- Two of these press a capacitor pack against its seat while the adhesive at its ends cures. Afterwards they have no duty.
- Datum: centre of the pack's flat plastic back. The pads sit at x = 0, y = ±44.
- The lid's inner face lies 5.8 mm from that back; allow ±0.5 mm.
- Free area for each pad: x = -11.6 to 11.6, and from 38 to 51 mm out along y. Vent openings lie inside that and ribs outside.
- The unit is closed under a 5 kg weight, so both pads together may push back with no more than about 50 N.
- They must stay put when the pack is turned over.
- 6,000 a year.

The gap can vary by 1 mm in all and the push must stay gentle, which calls for a thick, soft pad rather than a thin, firm one.

At 8 mm free thickness the pad is squeezed to 5.8 mm, or 27.5%. With the gap's tolerance that runs from 21 to 34%, so it always presses. A 6 mm pad would be squeezed by only 0.2 mm and would lose contact in a wide gap.

The 22 x 12 mm outline fits between the vent opening and the edge. Two pads have 528 mm², so 50 N allows 0.09 MPa; soft EVA foam is chosen for that, and the force is to be tested.

Self-adhesive sheet holds the pad when the pack is turned over. A steel-rule die cuts it, with 1 mm corners.

The part in FreeCAD (millimetres):

```python
"""Foam pad; the origin is the middle of one of its own faces, not the pack's datum, which lies 44 mm off along y."""

import FreeCAD as App
import Part
from FreeCAD import Vector

PAD_L, PAD_W, PAD_T, PAD_R = 22, 12, 8, 1

pad = Part.makeBox(PAD_L, PAD_W, PAD_T, Vector(-PAD_L / 2, -PAD_W / 2, 0))
corners = [
    e for e in pad.Edges
    if abs(e.Vertexes[0].Z - e.Vertexes[1].Z) > PAD_T / 2
]
pad = pad.makeFillet(PAD_R, corners)

result = pad
Part.show(result)
```
